The lower bend of a manipulator's forearm is a welded box 80 mm wide, and this is one of its two side walls. Take the vertical tube's elbow-side face as x = 0 and the horizontal run's underside as z = 0. The tube, 100 mm deep with 4 mm walls, ends at z = 302; the run is 100 mm high and ends at an end plate at x = 435; 155 kg hangs at x = 565. Three 6 mm hoses leave through a 40 mm grommet at (197, 55) and one through a 16 mm grommet at (162, 36), toward a coupling plate welded on at x = 300. A grab handle with M6 screws 117 mm apart sits at 45 degrees around (125, 118), and an M6 screw at (146, 4). A fitter must reach the hoses inside the bend. 60 a year.

Cutting the corner at 45 degrees, inside and out, leads the bending round in two gentle steps and gives the hoses an easy path. The hanging load makes about 0.78 kN·m in the vertical part, roughly 20 MPa in a 100 x 80 x 4 box, so 4 mm S355 matches the tube and is enough.

One laser cut makes everything. The outer corners are rounded to 12 mm and the inner ones to 70 mm, to follow the bent strips that close the box. A 50 mm hand hole at (51, 205) lies near the middle of the wall's depth, where bending stress is lowest.

The grab handle gets two 8 mm holes for weld nuts, since the inside can't be reached with a spanner once the box is closed. The M6 screw at (146, 4) falls outside the slanted edge, so a 30 mm round ear grows out there to hold it.

CAD program (build123d, mm):

```python
"""Near crank cheek, drawn flat with y up. The brief's x = 0, z = 0 lies at x = 335, y = -1110 here."""

import math
from build123d import *

CLEAR = {4: 4.5, 5: 5.5, 6: 6.6, 8: 9, 10: 11, 12: 13, 16: 16.5}
WELD_NUT = {6: (8, 11, 5), 8: (10.5, 14, 6.5)}


def polar(r, angle):
    return r * math.cos(math.radians(angle)), r * math.sin(math.radians(angle))


def circle_of(pcd, count, start=0):
    return [polar(pcd / 2, start + 360 * k / count) for k in range(count)]


ARM_H = 100
ARM_WALL = 4
DROP_X = 335
DROP_FOOT = -808
END_TOP = -1010
END_X = 770
CRANK_UNDER, CRANK_OVER = 173, 120  # legs of the two 45 degree slants
CRANK_OUTER = [(DROP_X, DROP_FOOT), (DROP_X, END_TOP - ARM_H + CRANK_UNDER), (DROP_X + CRANK_UNDER, END_TOP - ARM_H), (END_X, END_TOP - ARM_H)]
CRANK_INNER = [(END_X, END_TOP), (DROP_X + ARM_H + CRANK_OVER, END_TOP), (DROP_X + ARM_H, END_TOP + CRANK_OVER), (DROP_X + ARM_H, DROP_FOOT)]
WRAP_BEND = 8
CRANK_SWEEP = 70
HAND_HOLE = 50
CRANK_HOLE = (386, -905)
HOSE_HOLE = 40
HOSE_HOLE_AT = (532, -1055)
CORNER_HOLE, CORNER_HOLE_AT = 16, (497, -1074)
CRANK_EAR, CRANK_EAR_AT = 30, (481, -1106)
GRAB_AT, GRAB_SPAN = (460, -992), 117
GRAB_SCREWS = [(GRAB_AT[0] + x, GRAB_AT[1] + z) for x, z in circle_of(GRAB_SPAN, 2, -45)]


def pierce(points, d):
    """Round holes in the sketch that is being drawn."""
    with Locations(*points):
        Circle(d / 2, mode=Mode.SUBTRACT)


def outline(points, mode=Mode.ADD):
    area = sum(a[0] * b[1] - a[1] * b[0] for a, b in zip(points, [*points[1:], points[0]]))
    return Polygon(*(points if area > 0 else points[::-1]), align=None, mode=mode)


cuts = [(HOSE_HOLE_AT, HOSE_HOLE), (CORNER_HOLE_AT, CORNER_HOLE), (CRANK_EAR_AT, CLEAR[6]), *[(at, WELD_NUT[6][0]) for at in GRAB_SCREWS]]
ears = [CRANK_EAR_AT]

with BuildPart() as cheek:
    with BuildSketch() as blank:
        outline(CRANK_OUTER + CRANK_INNER)
        for path, r in ((CRANK_OUTER, WRAP_BEND + ARM_WALL), (CRANK_INNER, CRANK_SWEEP)):
            fillet([blank.vertices().sort_by_distance((*p, 0))[0] for p in path[1:3]], r)
        for at in ears:
            SlotCenterPoint(Vector(at) + polar(CRANK_EAR / 3, 45), at, CRANK_EAR)
        for at, d in [(CRANK_HOLE, HAND_HOLE), *cuts]:
            pierce([at], d)
    extrude(amount=ARM_WALL)

result = cheek.part
```
